- Closes the underside of a cargo quadcopter's arm joint and carries the cargo.
- Four arms, 20 mm wide and 10 mm thick, lie on it along the 45° diagonals and meet at the centre. Each is held by M4 bolts at 48 and 85 mm from the centre and a 4 mm pin at 66 mm. The bolt heads are below.
- Another plate lies on top of the arms, so between them there is a 10 mm gap for straps. Its sides are at x = ±71.
- Cargo of 10 kg hangs on straps at the left and right sides. At full thrust it pulls 184 N in all.
- Used outdoors; every gram is lifted.
- Make 600 a year.

The plate has two jobs: clamp the arms and give the straps something to loop round. The arms fill the centre, so a strap can't cross there. I put a window in each side instead and leave a rail 8 mm wide along the edge.

That rail decides the thickness. Each side takes 92 N over a 72 mm span. As a simple beam loaded in the middle it sees 92 × 72 / 4 = 1,656 N mm. With 3 mm sheet the modulus is 8 × 3² / 6 = 12 mm³, so 138 MPa at most. 6061-T6 takes that; 2 mm sheet would see 310 MPa and yield.

Front and rear edges cut in towards the centre between the arms, where the plate would carry nothing, and follow each arm about 4 mm outside its flank. The bolts get 4.3 mm clearance holes. The pin holes are 4 mm, because the pins press in and take the shear. It is all one thickness, routed and drilled from sheet, then anodised.

CAD program (OpenSCAD, mm):

```openscad
// Lower plate.

$fn = 96;
eps = 0.01;

PLATE_T = 3;
M4_CLEAR = 4.3;
ARM_ANGLES = [45, 135, 225, 315];  // front right, front left, rear left, rear right
ARM_BOLT_S = [48, 85];  // the bolts clamp an arm
ARM_PIN_S = 66;  // its pin locates it and takes the shear into both plates
PIN_D = 4;
LOWER_EDGE = [[14, 34, 8], [62, 81, 4], [71, 76, 4], [71, -76, 4], [62, -81, 4], [14, -34, 8]];
LOWER_WINDOW = [[37, -10, 3], [63, -36, 3], [63, 36, 3], [37, 10, 3]];  // cargo straps pass through these

function xy(c) = [c[0], c[1]];
function unit(v) = v / norm(v);

// The arc of radius r that rounds corner b between its neighbours a and c.
function corner_arc(a, b, c, r) =
    let (
        u = unit(a - b),
        v = unit(c - b),
        half = acos(u * v) / 2,
        centre = b + unit(u + v) * r / sin(half),
        start = b + u * r / tan(half) - centre,
        from = atan2(start[1], start[0]),
        sweep = sign(cross(v, u)) * (180 - 2 * half),
        steps = ceil($fn * abs(sweep) / 360)
    )
    [for (i = [0:steps]) centre + polar(r, from + sweep * i / steps)];

// A face through corners [x, y, radius].
module outline(corners) {
    n = len(corners);
    polygon([
        for (i = [0:n - 1])
            each corner_arc(
                xy(corners[(i + n - 1) % n]),
                xy(corners[i]),
                xy(corners[(i + 1) % n]),
                corners[i][2]
            )
    ]);
}

// An outline from its right half.
function whole(half) = concat(
    half,
    [for (i = [len(half) - 1:-1:0]) [-half[i][0], half[i][1], half[i][2]]]
);

function polar(radius, angle) = radius * [cos(angle), sin(angle)];

module hole(d) {
    translate([0, 0, -eps])
        cylinder(d = d, h = PLATE_T + 2 * eps);
}

difference() {
    linear_extrude(PLATE_T)
        difference() {
            outline(whole(LOWER_EDGE));
            for (side = [0, 1])
                mirror([side, 0, 0])
                    outline(LOWER_WINDOW);
        }
    for (a = ARM_ANGLES) {
        for (s = ARM_BOLT_S)
            translate(polar(s, a))
                hole(M4_CLEAR);
        translate(polar(ARM_PIN_S, a))
            hole(PIN_D);
    }
}
```
